- 400 a year: the right side wall of a drone's battery bay. It hangs the belly, landing gear and payload from the deck.
- Datum: body centre in the arms' plane; x left, y aft, z up, mm.
- Deck underside z=-23: M3 screws from above at x=-84, y=-80, -16, 112.
- Belly's inner face z=-100.2: M3 screws from below at x=-84, y=-86.5, -63.5, -30, 54, 88.5, 111.5.
- Battery, 146 wide and centred, slides along y between this wall and its opposite. Each wall carries 1.2 mm slide strips, and 0.3 mm of play is wanted a side.
- A cross wall in front is screwed on with M3 at y=-86.8, z=-34 and -90.
- Loads: touchdown of 14.2 kg at 1.6 m/s, shared by two walls; 4.1 kg of battery leaning sideways.
- Air must pass through. Leads run along the outboard face, in a 12 mm square stick-on clip at y=-20, z=-60.

The deck's and the belly's screws lie outboard of the battery, so the wall is a channel with both flanges turned away from the pack. Its inner face stands at x=-74.5: half the battery, plus 0.3 of play and 1.2 of strip.

It is 1.2 mm 5052-H32, laser-cut and folded twice at 1.2 mm inside radius, a bend that this alloy takes without cracking. The 15 mm flanges hold clinched M3 nuts in 4.2 mm holes, so nobody has to hold a nut.

Three windows of 52 × 48 mm save weight and pass air, but no leads: the pack slides 1.5 mm behind them. Between them stand 12 mm posts, and their 12 mm corners keep the web stiff against racking. The front post carries the leads' clip. The front screws to the cross wall pass through plain 3.4 mm holes. The upper flange also has a 7.5 mm hole at y=41. It stays empty here: it clears a nut at the left wall, and with it both walls come from one blank, folded opposite ways.

CAD program (FreeCAD, mm):

```python
"""Right bulkhead."""

import FreeCAD as App
import Part
from FreeCAD import Vector

M3_CLEAR = 3.4
CLINCH = {3: (4.2, 6.3, 1.5), 4: (5.4, 7.9, 2)}  # thread: shank, body, height
WALL = 1.8
BELLY = -102
STERN = 146
DOOR_DEPTH = 20
PAD_GAP = 6.5
STEM = (34, 42, 9)
DECK_T, SHEET_T, BEND_R = 2, 1.2, 1.2
DECK_TOP = -STEM[1] / 2
DECK_UNDER = DECK_TOP - DECK_T
FLOOR = BELLY + WALL
WEB_X, FLANGE_W, BOLT_X = 74.5, 15, 84
BULKHEAD_FROM, BULKHEAD_TO = -91.5, 120
BULKHEAD_SCREWS, BULKHEAD_WINDOWS, BULKHEAD_WINDOW, BULKHEAD_WINDOW_Z = (-80, -16, 112), (-52, 12, 76), (52, 48, 12), -63.5
BATTERY = (146, 230, 68)
POWER_GAP = 1.5
BATTERY_FRONT = STERN + DOOR_DEPTH - WALL - PAD_GAP - BATTERY[1]
POWER_FLANGE = (50, 17, 5)
BRACKET_Y = BATTERY_FRONT - POWER_GAP - POWER_FLANGE[2]
CROSS_SCREW = 8
CROSS_SCREW_ZS = (-34, -90)
PILOT_DAMPERS = (26.5, 35)
PILOT_AT, PILOT_NUT_ROOM = (BOLT_X - PILOT_DAMPERS[0], 41), 7.5  # the 7.5 hole clears a damper's nut at the left wall; in the right one it stays empty
PAYLOAD_Y = 12
PAYLOAD_DAMPERS = 84
HOOP_YS = (-75, 100)
SADDLE_SCREW = 11.5
FLOOR_SCREWS = [y + side * SADDLE_SCREW for y in HOOP_YS for side in (-1, 1)] + [PAYLOAD_Y + side * PAYLOAD_DAMPERS / 2 for side in (-1, 1)]
PILOT_HOLES = [(i * PILOT_DAMPERS[0], j * PILOT_DAMPERS[1]) for i, j in ((1, 0), (0, 1), (-1, 0), (0, -1))]
PILOT_SPOTS = [(PILOT_AT[0] + x, PILOT_AT[1] + y) for x, y in PILOT_HOLES]
CROSS_SPOTS = [(BRACKET_Y - CROSS_SCREW, z) for z in CROSS_SCREW_ZS]


def make_left_bulkhead():
    length, height = BULKHEAD_TO - BULKHEAD_FROM, DECK_UNDER - FLOOR
    wall = Part.makeBox(FLANGE_W, length, height, Vector(WEB_X, BULKHEAD_FROM, FLOOR))
    wall = wall.cut(Part.makeBox(FLANGE_W, length, height - 2 * SHEET_T,
                                 Vector(WEB_X + SHEET_T, BULKHEAD_FROM, FLOOR + SHEET_T)))
    for x, radius in ((WEB_X, BEND_R + SHEET_T), (WEB_X + SHEET_T, BEND_R)):
        bends = [e for e in wall.Edges if e.BoundBox.YLength > length - 1 and abs(e.CenterOfMass.x - x) < 0.01]
        wall = wall.makeFillet(radius, bends)

    cutters = []
    width, tall, corner = BULKHEAD_WINDOW
    for y in BULKHEAD_WINDOWS:
        window = Part.makeBox(3 * SHEET_T, width, tall,
                              Vector(WEB_X - SHEET_T, y - width / 2, BULKHEAD_WINDOW_Z - tall / 2))
        cutters.append(window.makeFillet(corner, [e for e in window.Edges if e.BoundBox.XLength > SHEET_T]))
    for y, z in CROSS_SPOTS:
        cutters.append(Part.makeCylinder(M3_CLEAR / 2, 3 * SHEET_T, Vector(WEB_X - SHEET_T, y, z), Vector(1, 0, 0)))
    for x, y, z in [(BOLT_X, y, FLOOR) for y in FLOOR_SCREWS] + [(BOLT_X, y, DECK_UNDER) for y in BULKHEAD_SCREWS]:
        cutters.append(Part.makeCylinder(CLINCH[3][0] / 2, 4 * SHEET_T, Vector(x, y, z - 2 * SHEET_T)))
    cutters.append(Part.makeCylinder(PILOT_NUT_ROOM / 2, 4 * SHEET_T, Vector(*PILOT_SPOTS[0], DECK_UNDER - 2 * SHEET_T)))
    return wall.cut(cutters)


result = make_left_bulkhead().mirror(Vector(0, 0, 0), Vector(1, 0, 0))
Part.show(result)
```
